- Holds a drinks cup at the end of a robot arm; the arm sets the cup down and draws back.
- Cup: tapered, 72 mm across where it is held, 10 N when full. Its centre lies 116 mm from the floor of the mounting groove.
- Cups stand on posts 50 mm across. The holder sinks below the cup, then leaves level past the post. The cup must not slide out forwards when the arm brakes.
- Mount: a metal foot, 65 mm across, with a groove 12.2 mm wide and 4 mm deep that runs right through it. Two M4 screws, 9 mm either side of the middle, rise 12.5 mm above the groove's floor.
- Touched by wet hands and drinks; washed daily.
- 1,500 are needed each year.

A flat shape does the whole job, so I mill it from 12 mm acetal, which takes up little water and washes clean. Plate sold as 12 mm comes thicker, often by more than the groove's 0.2 mm of play, so its faces are milled to 12 mm too. No mould is needed.

The ring is 72 mm in diameter and open in front. Its mouth is 59 mm: 13 mm less than the cup, which therefore can't slide out, and 9 mm more than the post. The arms are at least 13 mm wide beside the cup, which makes the fork 98 mm wide overall.

The cup bends the fork with 10 N x 116 mm = 1.2 N m. In the neck, 72 x 12 mm, the lever is at most 68 mm, and the stress only about 0.4 MPa. The screws matter more: with a lever of 6 mm to the plate's edge, each pulls with about 100 N. Their threads are 14 mm deep, so each screw engages over three diameters. Radii of 25 mm lead the neck into ring and foot, and the small corners are rounded by 3 mm. Hands touch the long edges round both faces, and the arm swings them about. Sharp, they could scratch or cut, so they are rounded by 1 mm. Only the 62 mm that stand in the groove stay sharp: rounded there too, they would shorten the screws' lever from 6 to 5 mm.

The part in CadQuery (millimetres):

```python
"""Cup fork. Z points from the mount to the open mouth; the groove's floor lies at Z = 4, and the cup's centre at Z = 120."""

import math

import cadquery as cq

CUP_D, CUP_Z, FORK_WIDTH, FORK_TIP, FORK_MOUTH, FORK_NECK, FORK_T, FORK_FOOT = 72, 120, 98, 152, 59, 72, 12, 8
FORK_GROOVE = 4
FORK_SCREWS = ((-9, 0), (9, 0))
FORK_THREAD = 14
FORK_EDGE, FORK_SEAT = 1, 62  # radius of the long edges round both faces, and the length in the groove that stays sharp
THREAD = {2.5: (0.45, 2.9, 4.5, 2), 3: (0.5, 3.4, 5.5, 2.5), 4: (0.7, 4.5, 7, 3), 5: (0.8, 5.5, 8.5, 4), 6: (1, 6.6, 10, 5), 8: (1.25, 9, 13, 6)}


def tap_drill(m):
    return round(m - THREAD[m][0], 2)


def tap(body, plane, spots, m, depth):
    """Blind threads; the drill goes three pitches further."""
    return (
        body.copyWorkplane(plane)
        .pushPoints(spots).circle(m / 2).cutBlind(depth)
        .copyWorkplane(plane)
        .pushPoints(spots).circle(tap_drill(m) / 2).cutBlind(depth + 3 * THREAD[m][0])
    )


def fork_blank():
    wide, neck, low = FORK_WIDTH / 2, FORK_NECK / 2, FORK_FOOT - FORK_GROOVE
    side = [(wide - 2, low), (wide - 1, 30), (neck, 52), (neck, 82), (wide, 106), (wide, FORK_TIP - 8), (wide - 4, FORK_TIP)]
    mouth = FORK_MOUTH / 2
    lip = CUP_Z + math.sqrt((CUP_D / 2) ** 2 - mouth**2)  # where the mouth meets the cup
    return (
        cq.Workplane("XZ", origin=(0, FORK_T / 2, 0))
        .moveTo(mouth, FORK_TIP)
        .lineTo(mouth, lip)
        .threePointArc((0, CUP_Z - CUP_D / 2), (-mouth, lip))
        .lineTo(-mouth, FORK_TIP)
        .polyline([(-x, z) for x, z in side[::-1]] + side, includeCurrent=True)
        .close()
        .extrude(FORK_T)
        .edges("|Y").filter(lambda e: 20 < e.Center().z < CUP_Z).fillet(25)
        .edges("|Y").filter(lambda e: e.Center().z < 20 or e.Center().z > CUP_Z).fillet(3)
    )


floor = cq.Workplane("XY", origin=(0, 0, FORK_FOOT - FORK_GROOVE))

fork = fork_blank().faces("|Y").edges().fillet(FORK_EDGE)
# the rounding runs all the way round, so the seat in the groove is filled up again
fork = fork.union(floor.box(FORK_SEAT, FORK_T, FORK_GROOVE, centered=(True, True, False)))
fork = tap(fork, floor, FORK_SCREWS, 4, FORK_THREAD)

result = fork
```
